A soft bumper wraps each end of a warehouse robot and needs a firm backing on the frame. The frame's base plate has a nose of R370 about the robot's centre, running through R92 corners into straight sides 250 mm from the middle; the backing stands on this edge.

The bumper's feet are clamped against its outer face by a steel strip with six M4 threads, 4.5 mm above the plate: at 19° and 30° each side of the nose, and in each corner at 78°. A sensor lead with a 4.8 mm grommet comes through at the centre. Along the nose a sheet-metal skirt hangs 1 mm outside the backing, with its lower edge 14.5 mm above the plate. At the rear the battery slides out 23 mm above the plate. Pushing against an obstacle, the robot exerts up to 850 N. Two per robot, 800 a year.

A strip of S235, 3 mm thick and 22 mm high, is laser-cut, rolled to the plate's edge and welded onto it. It follows the nose and both corners and ends in short straight legs, so the bumper is backed over its whole length.

The height is a compromise between two neighbours. At 22 mm the strip stays under the battery's path, yet overlaps the skirt by 7.5 mm and stops it from being pushed in.

The bumper's push acts about 5 mm above the weld. Even if 850 N fell on only 50 mm of length, the 4.3 N m would cause 57 MPa.

Six 4.5 mm holes let M4 screws pass from inside into the clamping strip, so no screw head shows or touches a person. They are drilled in a jig after rolling, which keeps them in line with the strip's threads. A 5 mm hole at the centre passes the sensor's lead.

The part in build123d (millimetres):

```python
"""Bumper rail, nose toward -y. z = 0 is the ground; the rail stands on the plate's top, FLOOR, at z = 33."""

import math
from build123d import *

BASE_Z = 25
RIM_X, RIM_R, RIM_CORNER, RIM_SWEEP, RIM_T, RIM_END, RIM_TOP = 250, 370, 92, 33.8, 3, 200, 55  # the rail carries the bumper and backs the skirt
BASE_T = 8
FLOOR = BASE_Z + BASE_T
CLEAR = {3: 3.4, 4: 4.5, 5: 5.5, 6: 6.6, 8: 9}
SUB = Mode.SUBTRACT
SIDES = (1, -1)
FRONT_VIEW = Plane.XZ


def tan(degrees):
    return math.tan(math.radians(degrees))


def polar(r, degrees):
    return r * math.cos(math.radians(degrees)), r * math.sin(math.radians(degrees))


def shape(points, radius=0):
    """A polygon; a point's third number, or else radius, rounds that corner."""
    with BuildSketch() as s:
        with BuildLine():
            Polyline(*[p[:2] for p in points], close=True)
        make_face()
        for p in points:
            if r := p[2] if len(p) > 2 else radius:
                fillet(s.vertices().sort_by_distance((p[0], p[1], 0))[0], r)
    face = s.sketch.face()
    return Sketch([face if face.normal_at().Z > 0 else -face])


def prism(sketch, z0, z1, on=Plane.XY, mode=Mode.ADD, taper=0):
    """A sketch, extruded from z0 to z1 along the plane's normal; a taper narrows it toward z1."""
    faces = [on.offset(z0) * (f if z1 > z0 else -f) for f in sketch.faces()]
    extrude(faces, abs(z1 - z0), taper=taper, mode=mode)


def rod(d, z0, z1, at=((0, 0),), on=Plane.XY, mode=Mode.ADD):
    with Locations(*[on.location * Pos(x, y, (z0 + z1) / 2) for x, y in at]):
        Cylinder(d / 2, abs(z1 - z0), mode=mode)


def bore(d, z0, z1, at=((0, 0),), on=Plane.XY):
    rod(d, z0, z1, at, on, SUB)


def fold_section(path, t, radius):
    """The section of sheet that lies to the left of a path; a point's third number is its own inside radius."""
    points = [Vector(p[0], p[1]) for p in path]
    ways = [(b - a).normalized() for a, b in zip(points, points[1:])]
    near, far = [], []
    for k, (p, given) in enumerate(zip(points, path)):
        a, b = ways[max(k - 1, 0)], ways[min(k, len(ways) - 1)]
        r, turn = given[2] if len(given) > 2 else radius, a.cross(b).Z
        radii = (0, 0) if abs(turn) < 1e-6 else (r + t, r) if turn > 0 else (r, r + t)
        q = p + Vector(-a.Y - b.Y, a.X + b.X) * (t / (1 + a.dot(b)))
        near.append((p.X, p.Y, radii[0]))
        far.append((q.X, q.Y, radii[1]))
    return shape(near + far[::-1])


def band_path(half, radius, corner, sweep, t, end):
    """The outer face of a strip that is rolled round the nose, from y = -end on the right to the left."""
    c, s = polar(1, sweep)
    knee = (radius - half * s) / c
    return [(-half, -end), (-half, -knee, corner - t), (0, -radius / c, radius - t), (half, -knee, corner - t), (half, -end)]


def seat(which, side=1):
    """A plane at an angle from the nose and a distance from the centre: x along it, y up, z outward."""
    angle, distance = which
    ahead, out = polar(1, angle)
    return Plane((side * out * distance, -ahead * distance, 0), x_dir=(ahead, side * out, 0), z_dir=(side * out, -ahead, 0))


def rim_path(out, t, end=RIM_END):
    """The outer face of a strip that lies out from the rail's face."""
    return band_path(RIM_X + out, RIM_R + out, RIM_CORNER + out, RIM_SWEEP, t, end)


RIM_PATH, RIM_HOLE_Z = rim_path(0, RIM_T), FLOOR + 4.5
RIM_SCREW_ANGLES, RIM_END_ANGLE = (19, 30), 78  # from the nose: on the long arc, and in the corner


def rim_faces():
    """A plane on the rail's outer face at each of the bumper's screws: x along it, y up, z outward."""
    x, y = RIM_X - RIM_CORNER, RIM_PATH[1][1] + RIM_CORNER * tan(45 - RIM_SWEEP / 2)
    return [face for s in SIDES for face in (*[seat((angle, RIM_R), s) for angle in RIM_SCREW_ANGLES], Plane(Pos(s * x, y) * seat((RIM_END_ANGLE, RIM_CORNER), s).location))]


with BuildPart() as p:
    prism(fold_section(RIM_PATH, RIM_T, 0), FLOOR, RIM_TOP)
    bore(5, RIM_R - 10, RIM_R + 1, [(0, RIM_HOLE_Z)], FRONT_VIEW)  # for the sensor's lead
    for face in rim_faces():
        bore(CLEAR[4], -RIM_T - 1, 1, [(0, RIM_HOLE_Z)], face)

result = p.part
```
